Each tooth of a motor's stator is wound on its own, and something must keep the wire off the steel at the tooth's front end and halfway down its slots. Another piece covers the other half.

- Tooth: 10 mm wide, 42 mm long along the shaft. The wire's room runs from the tooth tip's shoulder, 42.8 mm from the shaft line, to the yoke's flat at 52.5 mm.
- Coil: 33 turns, 1.09 mm over the enamel, machine wound under tension.
- The next tooth stands 30 degrees round; leave 0.7 mm between neighbours for resin.
- Height over the stack's end: 10 mm at most.
- 200 V, 130 °C, then potted in epoxy.
- Twelve per motor, 240,000 a year.

I make it as half a bobbin, pushed on from the stack's end. Glass-filled PPS stays stiff at 130 °C under the wire's tension, and moulding suits the thin walls.

Two legs line the slots. They are 20.9 mm long, so they stop 0.1 mm short of the tooth's middle and can't clash with the other half. Their walls are 1.2 mm at the root and thin to about 0.8 mm through draft.

A 1.5 mm floor covers the stack's end, with its edges rounded to 1.4 mm so that the enamel isn't bent over a corner. The slot widens outward, and so the coil builds higher there: about 6.7 mm over the stack at the inner end and 8.6 mm at the outer. The cheeks that hold it are therefore 7.5 and 9.5 mm high. Their sides stop just under 0.4 mm short of the line midway to the next tooth.

The model, in build123d:

```python
"""Tooth insulator."""

import math
from functools import cache
from build123d import *

FINE_DRAFT = 0.6  # degrees, mouldings and long walls
SLOTS = 12
SHEET = 0.5
SHEETS = 84
STACK = SHEET * SHEETS
TOOTH_W = 10
TIP_X = 42.8
YOKE_X = 52.5
BOBBIN_WALL, BOBBIN_END, INNER_CHEEK, OUTER_CHEEK, PHASE_GAP = 1.2, 1.5, 7.5, 9.5, 0.8
BOBBIN_ROOT, LEG_ROOT = 0.7, 0.55  # inside corners, over the stack's end and in the slots


def tan(degrees):
    return math.tan(math.radians(degrees))


def outline(points, plane=Plane.XY):
    """A closed sketch through points; a third number rounds that corner."""
    corners = [p[:2] for p in points]
    if sum(a[0] * b[1] - b[0] * a[1] for a, b in zip(corners, corners[1:] + corners[:1])) < 0:
        corners.reverse()
    with BuildSketch(plane) as shape:
        Polygon(*corners, align=None)
        for point in (p for p in points if len(p) == 3):
            fillet(shape.vertices().sort_by_distance((*point[:2], 0))[0], point[2])
    return shape.sketch


def patch(x0, x1, y0, y1, z, corner=0):
    """A rectangle at height z."""
    return outline([(x, y, corner) if corner else (x, y) for x, y in ((x0, y0), (x1, y0), (x1, y1), (x0, y1))], Plane.XY.offset(z))


HALF_SLOT = 180 / SLOTS
COIL_X = (TIP_X + BOBBIN_WALL, YOKE_X - BOBBIN_WALL)
CORE_HALF = TOOTH_W / 2 + BOBBIN_WALL


def slot_edge(x):
    """How far a coil may reach from its tooth's middle."""
    return x * tan(HALF_SLOT) - PHASE_GAP / 2


@cache
def make_insulator():
    """Half a bobbin: it seats on the stack's end at z = 0, and its two legs line the slots."""
    cheeks = ((TIP_X, COIL_X[0], slot_edge(TIP_X), INNER_CHEEK), (COIL_X[1], YOKE_X, slot_edge(COIL_X[1]), OUTER_CHEEK))
    leg = [(TIP_X, TOOTH_W / 2), (YOKE_X, TOOTH_W / 2), (YOKE_X, cheeks[1][2]), (COIL_X[1], cheeks[1][2]),
           (COIL_X[1], CORE_HALF, LEG_ROOT), (COIL_X[0], CORE_HALF, LEG_ROOT), (COIL_X[0], cheeks[0][2]), (TIP_X, cheeks[0][2])]
    with BuildPart() as insulator:
        for x0, x1, half, high in cheeks:
            extrude(patch(x0, x1, -half, half, 0), high, taper=FINE_DRAFT)
        extrude(outline([(-CORE_HALF, 0), (CORE_HALF, 0), (CORE_HALF, BOBBIN_END, 1.4), (-CORE_HALF, BOBBIN_END, 1.4)], Plane.YZ.offset(TIP_X + 0.5)), YOKE_X - TIP_X - 1)
        fillet(insulator.edges().filter_by(lambda edge: 0 < edge.center().Z < BOBBIN_END + 0.1 and edge.bounding_box().size.X < 0.1), BOBBIN_ROOT)
        for way in (1, -1):
            extrude(outline([(x, way * y, *corner) for x, y, *corner in leg]), 0.1 - STACK / 2, taper=0.5)
    return insulator.part


result = make_insulator()
```
